In a hand toggle clamp, this piece carries the thrust between the arm and the handle. The datum is its lower pivot, with the clamp locked.
- Lower pivot: a rivet with a 6 mm neck on the near side and a 5 mm tenon on the far side. The link straddles the arm's tails, 6 mm thick, with 0.2 mm of play each side.
- Upper pivot, 26 mm up and 1 mm forward: a hardened sleeve 8 mm across, through the full width.
- The handle's legs pass outside, 12.8 mm apart.
- It must land on the arm's flat top, 6.5 mm above the datum and ahead of it, and so stop the linkage.
- Thrust between the pivots: 3.7 kN.
- Fingers must be kept out of the linkage from the front and over the upper pivot.
- Room: the base's top is 7.7 mm below the datum, and a washer comes within 15 mm ahead.
- 20,000 a year, in cutting oil.

Two cheeks and a front web do three jobs in one folded channel: they carry the thrust, cover the linkage and form the stop. The web's lower edge is cut 6.5 mm above the lower pivot, so it lands on the arm. Its outer face is 13 mm ahead, 2 mm clear of the washer.

The strip is 3 mm thick with 6.4 mm between the cheeks, which gives the play asked for and a width of 12.4 mm inside the handle. On the 5 mm tenon, half the thrust bears on 5 × 3 mm, or 123 MPa. Soft DC01 takes that and folds easily to a 2 mm inside radius.

The cheeks are 14 mm wide with round ends, 0.7 mm clear of the base. A 6 mm tongue of the web curls over the upper pivot as a finger guard. Round reliefs beside it let the tongue and the cheeks bend separately. The holes lie near the folds, so they are made after folding.

CAD program (build123d, mm):

```python
"""Link. The lower edge of the web lands on the arm, and is the stop past centre.

The origin is level with the lower pivot and 1 mm ahead of it; the front is -X, the near side -Y.
P1 to P4 and ARM_Z are measured from the base's front mounting hole.
"""

from math import cos, pi, sin, tan
from build123d import *

T = 3  # cold-rolled strip, within 0.08
PLAY = 0.2  # each side of a moving piece; the rivets' shoulders keep it
GAP = 2 * (T + PLAY)  # inside base and link; the base takes a 6 mm tongue of the fixture
CHEEK = GAP / 2 + T  # their outer faces
P1 = (-1, 25)  # handle on base
P4 = (24.5, 49.5)  # arm in base
HANDLE_PITCH = 50.5
PAST_CENTRE = 1  # P3 locks this far behind the line P1-P2: 4.5 degrees
P2 = (P1[0], P1[1] + HANDLE_PITCH)  # link in handle
P3 = (P1[0] + PAST_CENTRE, P4[1])  # link on arm
PIVOT_D = 6
TENON_D = 5
BUSH_D = 8
ARM_Z = 40
ARM_H = 16
LINK_W = 14
LINK_FOLD_R = 2
TONGUE_W, TONGUE_RISE, TONGUE_R, TONGUE_ANGLE, TONGUE_TIP = 6, 1.5, 7, 55, 4
ARM_TOP = ARM_Z + ARM_H
ARM_EDGES = (ARM_Z - P4[1], ARM_TOP - P4[1])  # from the pivots' height
LINK_PITCH = P2[1] - P3[1]
LINK_WEB = GAP / 2 - LINK_FOLD_R  # half of its flat
LINK_BEND = pi / 2 * (LINK_FOLD_R + 0.38 * T)  # a fold's length in the blank
RELIEF_R = (LINK_WEB + LINK_BEND - TONGUE_W / 2) / 2  # of the notch between tongue and cheek


def fold(x, way, r, z_from, z_to):
    """The web and two bends that join a pair of cheeks at x."""
    with BuildPart(mode=Mode.PRIVATE) as part:
        with BuildSketch(Plane.XY.offset(z_from)):
            with Locations((x - way * CHEEK, 0)):
                RectangleRounded(2 * (CHEEK + r + T), 2 * CHEEK, r + T)
                RectangleRounded(2 * (CHEEK + r), GAP, r, mode=Mode.SUBTRACT)
            with Locations((x + way * CHEEK, 0)):
                Rectangle(2 * CHEEK, 2 * CHEEK, mode=Mode.INTERSECT)
        extrude(amount=z_to - z_from)
    return part.part


def reliefs():
    """The round notches beside the link's tongue, as the folds fan them out."""
    fan = pi / 2 * RELIEF_R / LINK_BEND
    middle = Plane((-LINK_W / 2, -LINK_WEB, LINK_PITCH), x_dir=(cos(fan), -sin(fan), 0), z_dir=(-sin(fan), -cos(fan), 0))
    with BuildPart(mode=Mode.PRIVATE) as part:
        for reach in (LINK_FOLD_R / 2, LINK_FOLD_R + T + 1):
            with BuildSketch(middle.offset(reach)):
                Circle(RELIEF_R)
                scale(by=(reach * tan(fan) / RELIEF_R, 1, 1))
        loft()
        mirror(about=Plane.XZ)
    return part.part


web = -LINK_W / 2 - LINK_FOLD_R - T / 2
with BuildPart() as link:
    with BuildSketch(Plane.XZ.offset(GAP / 2)):
        with Locations((0, LINK_PITCH / 2)):
            SlotCenterToCenter(LINK_PITCH, LINK_W, rotation=90)
        for place, d in (((0, LINK_PITCH), BUSH_D), ((PAST_CENTRE, 0), TENON_D)):
            with Locations(place):
                Circle(d / 2, mode=Mode.SUBTRACT)
    extrude(amount=T)
    mirror(about=Plane.XZ)
    with Locations((PAST_CENTRE, -CHEEK, 0)):
        Cylinder(PIVOT_D / 2, 2 * T, rotation=(90, 0, 0), mode=Mode.SUBTRACT)  # the near cheek takes the rivet's neck
    add(fold(-LINK_W / 2, -1, LINK_FOLD_R, ARM_EDGES[1], LINK_PITCH))
    add(reliefs(), mode=Mode.SUBTRACT)
    # The tongue curls over P2 and keeps fingers out. The crown that the folds leave in its root is drawn flat
    with BuildSketch(Plane.XZ):
        with BuildLine():
            root = Line((web, LINK_PITCH), (web, LINK_PITCH + TONGUE_RISE))
            curl = JernArc(root @ 1, root % 1, TONGUE_R + T / 2, -TONGUE_ANGLE)
        trace(line_width=T)
    extrude(amount=TONGUE_W / 2, both=True)
    with BuildSketch(Plane.XZ * Pos(curl @ 1) * Rot(0, 0, 90 - TONGUE_ANGLE) * Rot(90, 0, 0)):
        SlotOverall(2 * TONGUE_TIP, TONGUE_W)
        split(bisect_by=Plane.YZ)
    extrude(amount=T / 2, both=True)

result = link.part
```
